- Spilt liquid can run down a centrifuge's rotor hub toward the motor's bearing. This part turns with the spindle and must throw it off.
- Datum: the motor's top face, on the spindle's axis; heights upward, mm.
- Spindle: a knurled Ø19.03 cylinder from 1.5 to 9, with a cone that narrows above it. The part goes on from above and must stay put without further fixing.
- Rotor hub: Ø22 outside, its lower end at 12. It is lifted off and refitted often, and must not touch.
- A fixed collar surrounds the place, Ø29 inside at height 4, widening to Ø29.4 at its top, 14. It is screwed to the motor, so the two sway together.
- Speed: 14,000 rpm.
- Liquids: water, samples, detergent, 70% ethanol.
- Quantity: 2,000 a year.

Liquid that leaves the hub has to be caught before it finds the spindle, so the slinger is a small cup with its open side up, and the hub's end dips into it. The cup's wall flares from Ø22 to Ø26.8 over 8 mm. At its rim, spin gives 1,466² x 0.0134 / 9.81 = 2,900 x g, which drives liquid up the slope and over the edge. The rim is flat on top, so liquid leaves it level, and it stands at height 16, 2 mm above the collar. From a rim at height 13, 1 mm below the collar's top, liquid would strike the collar's inside and could run down the gap toward the bearing. Whether all the liquid clears the collar is to be tested.

The hub ends 4 mm above the cup's floor and about 1.3 mm inside its wall, so the rotor lifts out freely. Outside, the slinger is Ø28. That leaves 0.5 to 0.7 mm to the collar, a narrow gap for drops to enter, and it can stay that small because collar and spindle sway together.

It is turned from 303 stainless, which cuts easily and, passivated, stands the cleaning liquids. The Ø19 bore is 0.03 mm tight on the spindle's knurl over 4 mm, sealed with retaining compound, and needs no screw.

The model, in build123d:

```python
"""Slinger. The spindle's axis is Z, and the motor's top face lies at z = 141."""

from build123d import *

CONE_R = 9.5
SLINGER_IN, SLINGER_OUT = [(13.4, 157), (11, 149), (CONE_R, 149), (CONE_R, 145)], [(14, 157), (14, 145)]  # the rim stands 2 above the collar


def outline(points):
    """A face through the points; a third number rounds that corner."""
    face = Face(Wire.make_polygon([p[:2] for p in points]))
    for p in points:
        if len(p) > 2:
            face = face.fillet_2d(p[2], [face.vertices().sort_by_distance(p[:2])[0]])
    return face if face.normal_at().Z > 0 else -face


def turned(profile, mode=Mode.ADD):
    return revolve(Plane.XZ * (profile if isinstance(profile, Face) else outline(profile)), Axis.Z, mode=mode)


with BuildPart() as p:
    turned(SLINGER_IN + SLINGER_OUT[::-1])

result = p.part
```
